A curved steel cover, 2 mm thick, closes the back of a robot's head, which is kept at 20 mbar over a booth full of paint solvent. The gasket lies between them on a welded frame: flat on top, then a quarter round of 199 mm radius, then 25 mm straight down to the bottom. The frame is 289 mm wide outside; its sides and bottom are 12 mm wide, its top edge 16, and only 280 long. Eighteen screws with 5 mm shoulders hold the cover 4 mm above the frame: five at 65 mm pitch at top and at bottom, and four at 19° steps down each side. After welding, the frame strays by up to 0.5 mm either way. The cover comes off for service. Sixty are needed a year.

Solid rubber would need far more force than a thin cover can pass on between screws 65 mm apart. A soft closed-cell FKM sponge follows the frame's waves, and FKM bears the white spirit, toluene and xylene in thinners. Ketones and acetates, which many thinners also hold, swell it badly: the cover's joint must not be washed with those, and a swollen gasket is replaced at service.

The gap is 4 mm, and may be 3.5 or 4.5. A 6 mm sponge is then squeezed by 42 or 25 %, so it always seals and is never crushed flat.

It is cut flat as one frame without joints, and bends round the curve when it is laid on. Outside it is 288 mm wide, and its strips are about 11.5 mm wide, which keeps them on the steel, but for the outer 4 mm at the two top corners: the top edge ends short of them, and 7.6 mm of the strip still bear there. The holes are 5 mm, close round the screws' shoulders. The top row lies nearest an edge, with 1.5 mm of sponge left on the inside and 5 mm on the outside, so that strip needs care in handling.

CAD program (OpenSCAD, mm):

```openscad
// Head gasket.

$fn = 96;
eps = 0.5;

SKIM = 1;  // left on a plate that is faced after welding
COLUMN_W = 295;
COLUMN_D = 220;
SHEET = 3;
BEND_R = 4;
WELD_GAP = 0.2;
INSIDE_W = COLUMN_W - 2 * SHEET;
FRONT = -COLUMN_D / 2;
FLOOR_T = 12;
HEAD_H = 230;
HEAD_R = 205;
HEAD_CENTRE = [COLUMN_D / 2 - HEAD_R, HEAD_H - HEAD_R];  // y, z of the rounded back
COVER_T = 2;
SPONGE_T = 6;  // the head's gasket: squeezed 25 to 42 % on a seat that strays 0.5 each way
SPONGE_GAP = 4;
SEAT_R = HEAD_R - COVER_T - SPONGE_GAP;
COVER_W = INSIDE_W - 1;
COVER_EDGE = 0.5;
// the cover's screws: count and pitch at top and bottom, count and degrees on each rib
COVER_ROW = [5, 65];
COVER_RIB = [4, 19];
COVER_SHOULDER = 5;
MOUNT_T = 15;
MOUNT_BACK = FRONT + SHEET + SKIM + MOUNT_T;
RIB_T = 12;
RIB_X = (INSIDE_W - WELD_GAP) / 2 - RIB_T;
GASKET_R = SEAT_R - (SPONGE_T - SPONGE_GAP) / 2;

// The head seen from the side, in y and z: flat on top, then a quarter round down to the back.
module head_side(radius, front, bottom) {
    polygon(concat(
        [[front, bottom], [HEAD_CENTRE[0] + radius, bottom]],
        [for (i = [0:180]) HEAD_CENTRE + radius * [cos(i / 2), sin(i / 2)]],
        [[front, HEAD_CENTRE[1] + radius]]
    ));
}

// On the head's back at that radius: a row on top, one down each rib, and one at the bottom.
module cover_screw_places(radius) {
    y = HEAD_CENTRE[0];
    z = HEAD_CENTRE[1];
    rib = RIB_X + RIB_T / 2;

    for (k = [0:COVER_ROW[0] - 1]) {
        x = COVER_ROW[1] * (k - (COVER_ROW[0] - 1) / 2);
        translate([x, (FRONT + SHEET + MOUNT_BACK) / 2, z + radius]) children();
        translate([x, y + radius, FLOOR_T / 2]) rotate([-90, 0, 0]) children();
    }
    for (x = [-rib, rib], k = [1:COVER_RIB[0]])
        translate([x, y, z])
            rotate([-COVER_RIB[1] * k, 0, 0])
                translate([0, 0, radius]) children();
}

// A sheet that lies over the head's back, its underside at that radius.
module head_wrap(radius, thickness) {
    intersection() {
        rotate([90, 0, 90])
            linear_extrude(COLUMN_W, center = true)
                difference() {
                    head_side(radius + thickness, FRONT, COVER_EDGE);
                    head_side(radius, FRONT - eps, 0);
                }
        linear_extrude(HEAD_H + 1)
            offset(r = BEND_R) offset(delta = -BEND_R)
                translate([-COVER_W / 2, FRONT + SHEET + COVER_EDGE])
                    square([COVER_W, 2 * COLUMN_D]);
    }
}

module head_cover_holes(d) {
    depth = COVER_T + SPONGE_T;
    cover_screw_places(HEAD_R)
        translate([0, 0, -depth - eps])
            cylinder(d = d, h = depth + 2 * eps);
}

module head_gasket() {
    difference() {
        head_wrap(GASKET_R, SPONGE_T);
        translate([-RIB_X, HEAD_CENTRE[0], FLOOR_T])
            cube([2 * RIB_X, COLUMN_D, HEAD_H]);
        head_cover_holes(COVER_SHOULDER);
    }
}

head_gasket();
```
